- Seals the large side cover of a painting robot's turret, which is taken off for service.
- Datum: the centre of the flat seat; x across, y up the slope. The seat is symmetrical about x = 0.
- Cover's outline, right half (x, y, radius): (0, −297), (178, −292, 40), (308, −120, 60), (331, −11, 150), (334, 90, 60), (255, 218, 60), (90, 296, 60), (0, 299). The turret's seat runs from 1 to 34 mm inside it.
- Thirteen M8 screws at (0, −278), (±148, −276), (±262, −155), (±312, −11), (±287, 140), (±200, 227) and (±75, 281).
- Both faces are milled; the gap when closed is 1 mm.
- 2 kPa of air inside, paint solvents outside.
- 800 a year, plus spares.

Many paint solvents swell common rubbers, so this is FKM. Ketones and esters swell that too, but only its edge meets them. The pressure is only 2 kPa, and both faces are milled flat; a flat gasket is enough, and no groove has to be cut in either casting.

The sheet is 1.2 mm thick. Closed to 1 mm it is squeezed by 17 %, which takes up small errors in the faces between widely spaced screws.

The ring starts 5 mm inside the cover's outline. It is 26 mm wide and ends 3 mm short of the opening, where a loose edge could catch on cables. Rubber keeps its volume, so closed from 1.2 to 1 mm the ring spreads to about 31 mm, 2.6 mm a side. It then still lies 2.4 mm inside the cover's outline and 0.4 mm short of the opening. A ring that started level with the turret's seat, 1 mm inside the outline, would be 30 mm wide, spread 3 mm a side and stand 2 mm out of the cover, where overspray would stick to it. At least 4 mm of rubber is left outside each hole. The screws pass through it, in 9 mm holes. They hold it in place, and rubber remains on both sides of each hole.

It is cut in one piece on a steel-rule die. Joined strips would save sheet but could leak at every joint.

CAD program (FreeCAD, mm):

```python
"""Cover gasket."""

import math
import FreeCAD as App
import Part
from FreeCAD import Vector

GASKET_SHEET = 1.2
RIM = [(0, -297), (178, -292, 40), (308, -120, 60), (331, -11, 150), (334, 90, 60), (255, 218, 60), (90, 296, 60), (0, 299)]
RIM_SCREWS = [(0, -278), (148, -276), (262, -155), (312, -11), (287, 140), (200, 227), (75, 281)]
CLEAR = {3: 3.4, 4: 4.5, 5: 5.5, 6: 6.6, 8: 9, 10: 11, 12: 13.5, 16: 17.5, 20: 22}


def both(half):
    """A right half and its mirror image."""
    return [*half, *[(-p[0], *p[1:]) for p in half[::-1] if p[0]]]


def corners(points):
    """Each corner of a polygon, the ways to its neighbours, and its radius."""
    for before, here, after in zip([points[-1], *points], points, [*points[1:], points[0]]):
        p = Vector(*here[:2])
        yield p, (Vector(*before[:2]) - p).normalize(), (Vector(*after[:2]) - p).normalize(), here[2] if len(here) > 2 else 0


def outline(points):
    """The face inside corners (x, y) or (x, y, radius)."""
    stops = []
    for p, a, b, r in corners(points):
        half = a.getAngle(b) / 2
        stops.append((p + a * (r / math.tan(half)), p + (a + b).normalize() * (r / math.sin(half) - r), p + b * (r / math.tan(half))) if r else (p,))
    edges = []
    for here, after in zip(stops, [*stops[1:], stops[0]]):
        if len(here) > 1:
            edges.append(Part.Arc(*here).toShape())
        edges.append(Part.LineSegment(here[-1], after[0]).toShape())
    return Part.Face(Part.Wire(edges))


def inset(points, by):
    """An anticlockwise polygon with all its sides moved inward."""
    moved = []
    for p, a, b, r in corners(points):
        m, n = Vector(a.y, -a.x, 0), Vector(-b.y, b.x, 0)
        q = p + (m + n) * (by / (1 + m.dot(n)))
        moved.append((q.x, q.y, r and max(r - by, 5)))
    return moved


def gasket(outside, inside, screws, d):
    """Its outlines are corner lists."""
    sheet = Vector(0, 0, GASKET_SHEET)
    holes = [Part.makeCylinder(CLEAR[d] / 2, GASKET_SHEET, Vector(x, y, 0)) for x, y in screws]
    return outline(outside).extrude(sheet).cut([outline(inside).extrude(sheet), *holes])


result = gasket(inset(both(RIM), 5), inset(both(RIM), 31), both(RIM_SCREWS), 8)  # squeezed, it spreads 2.6 a side and stays under the cover
Part.show(result)
```
